Nine M8 socket screws, evenly spaced on a 76 mm circle with the first at 10°, hold a cast aluminium robot arm to the output of its elbow reducer. Something must lie between their 13 mm heads and the casting, which yields at about 200 MPa, while each screw pulls 24 kN and the joint passes up to 800 N m either way. The arm's holes are 9 mm. A cap with a 92 mm bore, 18 mm deep inside, closes over the screws on the same axis, and an M10 grease plug at the centre must stay reachable once the cap is off. We build 400 arms a year.

Under a bare head there are only π/4 × (13² − 9²) = 69 mm², so 24 kN would press 348 MPa into the aluminium. A single steel ring under all nine screws brings that down: 91 mm outside and 58 mm inside, less the holes, it has 3,290 mm², and 216 kN gives 66 MPa on average.

The outside diameter leaves 0.5 mm all round in the cap's bore and still carries the heads, which reach out to 89 mm. The 58 mm hole leaves the grease plug free and stays inside the heads' inner edge at 63 mm. At 5 mm thick, ring and head together stand 13 mm high under the cap's 18.

It is laser-cut from C45, tumbled and blackened. With nine loose washers, one could be forgotten; the ring goes on as one piece.

CAD program (build123d, mm):

```python
"""Elbow pressure ring."""

import math
from build123d import *

CLEAR = {3: 3.4, 4: 4.5, 5: 5.5, 6: 6.6, 8: 9, 10: 11, 12: 13.5}


def polar(r, angle):
    return r * math.cos(math.radians(angle)), r * math.sin(math.radians(angle))


def ring(d, count, start=0):
    return [polar(d / 2, start + 360 * k / count) for k in range(count)]


def box(u0, u1, v0, v1, r):
    return [(u0, v0, r), (u1, v0, r), (u1, v1, r), (u0, v1, r)]


def outline(corners, grow=0):
    """A closed wire through corners (u, v, radius), counter-clockwise, grown outward by so much."""
    runs = []
    for a, b, c in zip(corners[-1:] + corners[:-1], corners, corners[1:] + corners[:1]):
        p = Vector(*b[:2])
        come, go = (p - Vector(*a[:2])).normalized(), (Vector(*c[:2]) - p).normalized()
        turn = math.atan2(come.cross(go).Z, come.dot(go))
        out = Vector(come.Y + go.Y, -come.X - go.X).normalized()
        p += out * (grow / math.cos(turn / 2))
        r = max(b[2] + (grow if turn > 0 else -grow), 1) if len(b) > 2 and b[2] else 0
        leg, rise = r * math.tan(abs(turn) / 2), math.copysign(r / math.cos(turn / 2) - r, turn)
        runs.append((p - come * leg, p - out * rise, p + go * leg))
    edges = []
    for run, following in zip(runs, runs[1:] + runs[:1]):
        if (run[2] - run[0]).length > 1e-6:
            edges.append(Edge.make_three_point_arc(*run))
        if (following[0] - run[2]).length > 1e-6:
            edges.append(Edge.make_line(run[2], following[0]))
    return Wire(edges)


J2_CLUSTERS = (30, 150, 270)
REDUCERS = {
    "J1": dict(flange=(250, 60), spigot=(199, 18), nose=(204, 62), carrier=(166, 68), plate=30, bore=71, case_bolts=(ring(230, 14, 45 + 180 / 14), 10),
               bolts=(ring(136, 9, 20), 12), seal=108, sunk=37),
    "J2": dict(flange=(244, 23), spigot=(182, 30), nose=(190, 47), carrier=(160, 54), plate=17, bore=50, case_bolts=(ring(226, 12, 13), 10),
               bolts=([polar(r, turn + side * spread) for turn in J2_CLUSTERS for r, spread in ((65, 9), (46, 13)) for side in (1, -1)], 10), seal=58, sunk=9,
               dowel=(polar(60, 210), 12, 24)),
    "J3": dict(flange=(159, 14), spigot=(130, 32), nose=(128, 25), carrier=(110, 32), plate=14, bore=32, case_bolts=(ring(145, 12, 15), 6),
               bolts=(ring(76, 9, 10), 8), seal=44, sunk=0, dowel=(polar(46, 70), 8, 20)),
}
PRESSURE_T = 5  # steel plates spread the carrier bolts' preload over the aluminium
corners = box(-45.5, 45.5, -45.5, 45.5, 45.5)
thickness = PRESSURE_T
rounds = [(58, [(0, 0)]), (CLEAR[8], REDUCERS["J3"]["bolts"][0])]
windows = ()

with BuildPart() as part:
    with BuildSketch():
        add(Face(outline(corners)))
        for window in windows:
            add(Face(outline(window)), mode=Mode.SUBTRACT)
        for d, points in rounds:
            with Locations(*points):
                Circle(d / 2, mode=Mode.SUBTRACT)
    extrude(amount=thickness)

result = part.part
```
